Welding wire rusts and gathers dust, so the robot's spool needs a cover that the operator can take off by hand. Measure from the spool's axis and the front face of its flat back plate; x points rearward.

The spool is 300 mm across and lies from 18 to 118 mm in front of the plate. Its nut reaches 129. The spindle ends at 134 with an M6 thread, and a 12 mm post at x = 200 ends at the same height with another. Hand knobs go into both. Two screw heads, 10 mm across, stand on the plate at x = 221 and 25 mm above and below the axis; they should keep the cover from turning. The plate follows a 174 mm radius round the spool and a 44 mm radius round the post.

Wire leaves at the upper rear through an M16 coupling, about 71 mm off the plate. Damp must be able to escape. 300 covers a year.

A light, hollow shell of this size, 300 a year, suits ABS sheet formed over a simple mould.

The plan is a taut line round two circles, 172 mm radius at the spool and 42 at the post, so the rim stays inside the back plate. The walls lean in 3 degrees so that the shell leaves its mould, and the front edge is rounded to 12 mm. Even at the spool's front flange there is still about 13 mm between flange and wall.

The shell is 136 mm deep with a nominal 2.65 mm wall. Its roof rests on the ends of spindle and post, which leaves the rim 0.6 mm clear of the plate, so the knobs clamp without bending it. The two screw heads sit just inside the narrow end and locate it.

The wire coupling has a 16.5 mm hole in the flat upper flank, where its nut seats well. Three slots, 8 by 70 mm, let damp out. They lie at the lowest part of the underside, so water can drain through them too; on the upper front, 38 degrees from straight up, dust and spatter would fall through them onto the wire. Wall thickness after forming must be measured on the first pieces.

The model, in build123d:

```python
"""Spool cover. z = 0 is its rim, 0.6 mm in front of the back plate, and y points up."""

import math
from collections import namedtuple
from build123d import *

CLEAR = {3: 3.4, 4: 4.5, 5: 5.5, 6: 6.6, 8: 9, 10: 11, 12: 13.5, 16: 18, 25: 25.5, 32: 32.5}
DRAFT = 1.2
Holes = namedtuple("Holes", "face points size depth")  # the face's normal points out of the material
SHELL_R, SHELL_H, SHELL_T, SHELL_DRAFT, SHELL_EDGE = 172, 136, 2.65, 3, 12  # the wall is what a 4.5 sheet draws down to
TIP_AT = 200
TIP_R = 42
VENT_TURN, VENT_STEP, VENT_W, VENT_L, VENT_R, VENT_Z = 270, 16, 8, 70, 3.5, 70  # straight down, so that no dust or spatter falls in
OUTLET_D, OUTLET_ALONG, OUTLET_Z = 16, 110, 70


def outline(points):
    return Face(Wire.make_polygon([(*p, 0) for p in points]))


def rounded_box(x0, y0, x1, y1, radius):
    sketch = outline([(x0, y0), (x1, y0), (x1, y1), (x0, y1)])
    return sketch.fillet_2d(radius, sketch.vertices()) if radius else sketch


def centred(width, height, radius=0, x=0, y=0):
    return rounded_box(x - width / 2, y - height / 2, x + width / 2, y + height / 2, radius)


def disc(diameter, x=0, y=0):
    return Face(Wire.make_circle(diameter / 2, Plane((x, y, 0))))


def belt_line(r0, r1, apart):
    """The taut outline round a circle at the origin and another along x."""
    c = (r0 - r1) / apart
    s = math.sqrt(1 - c * c)
    a, b, d, e = (r0 * c, r0 * s), (r0 * c, -r0 * s), (apart + r1 * c, -r1 * s), (apart + r1 * c, r1 * s)
    return Face(Wire([Edge.make_three_point_arc(a, (-r0, 0), b), Edge.make_line(b, d), Edge.make_three_point_arc(d, (apart + r1, 0), e), Edge.make_line(e, a)]))


def pad(sketch, start, end, on=Plane.XY, mode=Mode.ADD):
    extrude(on.offset(start) * sketch, end - start, dir=on.z_dir, mode=mode)


def pocket(sketch, start, end, on=Plane.XY):
    pad(sketch, start, end, on, Mode.SUBTRACT)


def drafted(sketch, start, end, on=Plane.XY, mode=Mode.ADD, angle=DRAFT):
    """An extrusion that narrows from start to end."""
    face = on.offset(start) * sketch
    if face.normal_at().dot(on.z_dir) * (end - start) < 0:
        face = -face
    extrude(face, abs(end - start), taper=angle, mode=mode)


def bore(holes, diameter, depth, above=0):
    extrude([holes.face.offset(above) * disc(diameter, *p) for p in holes.points], depth + above, dir=-holes.face.z_dir, mode=Mode.SUBTRACT)


def drill(holes):
    bore(holes, CLEAR[holes.size], holes.depth + 0.5, above=0.5)


FLANK_TURN = math.acos((SHELL_R - TIP_R) / TIP_AT)


def shell_flank(turn, along, z):
    """A face on the wall of the spool cover, whose normal lies at that angle."""
    a, lean = math.radians(turn), math.radians(SHELL_DRAFT)
    out, side = Vector(math.cos(a), math.sin(a), 0), Vector(math.sin(a), -math.cos(a), 0)
    return Plane(out * (SHELL_R - z * math.tan(lean)) + side * along + Vector(0, 0, z), x_dir=side, z_dir=out * math.cos(lean) + Vector(0, 0, math.sin(lean)))


OUTLET = shell_flank(math.degrees(FLANK_TURN), OUTLET_ALONG, OUTLET_Z)
VENTS, VENT_XS = shell_flank(VENT_TURN, 0, VENT_Z), (-VENT_STEP, 0, VENT_STEP)
OUTLET_HOLE, KNOB_CLEARANCE = Holes(OUTLET, [(0, 0)], OUTLET_D + 0.5, SHELL_T + 4), Holes(Plane.XY.offset(SHELL_H), [(0, 0), (TIP_AT, 0)], 6, SHELL_T)


def shell_form(inset, start=0):
    with BuildPart() as part:
        grow = -inset - start * math.tan(math.radians(SHELL_DRAFT))
        drafted(belt_line(SHELL_R + grow, TIP_R + grow, TIP_AT), start, SHELL_H - inset, angle=SHELL_DRAFT)
        fillet(part.edges().group_by(Axis.Z)[-1], SHELL_EDGE - inset)
    return part.part


with BuildPart() as part:
    add(shell_form(0))
    add(shell_form(SHELL_T), mode=Mode.SUBTRACT)
    for x in VENT_XS:
        pocket(centred(VENT_W, VENT_L, VENT_R, x), -8, 2, VENTS)
    bore(OUTLET_HOLE, OUTLET_HOLE.size, OUTLET_HOLE.depth, above=1)
    drill(KNOB_CLEARANCE)

result = part.part
```
